All the large electronics of a robotic mower, about half a kilogram, go into its housing on one carrier. The housing offers six bosses for 4.2 mm screws at x = ±78, in rows at y = 0, 138 and 250 mm, and room 260 mm wide from y = −45 to 310. The carrier takes a 200 × 96 board centred at (0, 250) with six fixings, two of 100 × 116 at (±52, 138) and one of 100 × 70 at (0, 32) with four each, all M3 and 5 mm in from the edges, with 8 mm of air beneath, and a flat cell of 34 × 50 at (−78, 40). It rides over rough lawns in a dry room; 1,000 a year.

Nothing here asks for a bent or moulded form, so the tray stays a flat sheet: laser-cut aluminium 5052, 2 mm thick, with no tool to pay for. It measures 208 × 314 mm and weighs about 350 g; steel of that thickness would weigh nearly three times as much.

Eighteen 4.2 mm holes take clinched M3 standoffs 10 mm long, which pass through the sheet and leave 8 mm of air under the boards. The standoffs become part of the sheet, so each board is screwed on from above with nothing to hold below.

The six screw holes are 5.2 mm, which leaves the screws 0.5 mm each way. Moulded bosses up to 295 mm apart can stand 0.5 mm or more off their pitch, and two holes of 4.6 mm would take up only 0.4 mm. Two of 5.2 mm take up 1 mm and still seat the screws' 8 mm heads. The middle and rear rows lie under boards, so the tray is screwed down before the boards go on.

The sheet is left whole beside the front board, where the cell is taped down. Corners have a 6 mm radius, so they do not cut leads.

CAD program (CadQuery, mm):

```python
"""Board tray. Its underside lies at z = 0, and y = -400 here is the brief's y = 0, the front row of bosses."""

import cadquery as cq

SIDES = (1, -1)  # left, right
TRAY_SCREWS = [(s * 78, y) for y in (-400, -262, -150) for s in SIDES]
TRAY = (104, -412, -98)
TRAY_T = 2
MAIN_BOARD, MAIN_Y = (200, 96), -150
DRIVER_BOARD, DRIVERS = (100, 116), [(52, -262), (-52, -262)]  # wheels, cutters
NAV_BOARD = (100, 70)
NAV_AT = (0, -368)
BOARD_MARGIN = 5


def board_holes(size):
    return [(s * (size[0] / 2 - BOARD_MARGIN), t * (size[1] / 2 - BOARD_MARGIN)) for s in SIDES for t in SIDES]


BOARD_PLACES = [(MAIN_BOARD, (0, MAIN_Y)), *((DRIVER_BOARD, at) for at in DRIVERS), (NAV_BOARD, NAV_AT)]
MAIN_HOLES = board_holes(MAIN_BOARD) + [(0, t * (MAIN_BOARD[1] / 2 - BOARD_MARGIN)) for t in SIDES]
STANDOFFS = [(x + u, y + v) for size, (x, y) in BOARD_PLACES for u, v in (MAIN_HOLES if size == MAIN_BOARD else board_holes(size))]

result = (
    cq.Workplane("XY")
    .center(0, (TRAY[1] + TRAY[2]) / 2)
    .rect(2 * TRAY[0], TRAY[2] - TRAY[1])
    .extrude(TRAY_T)
    .edges("|Z")
    .fillet(6)
    .faces(">Z")
    .workplane(origin=(0, 0, TRAY_T))
    .pushPoints(STANDOFFS)
    .hole(4.2)
    .faces(">Z")
    .workplane(origin=(0, 0, TRAY_T))
    .pushPoints(TRAY_SCREWS)
    .hole(5.2)  # wide enough for the moulded bosses' pitch error
)
```
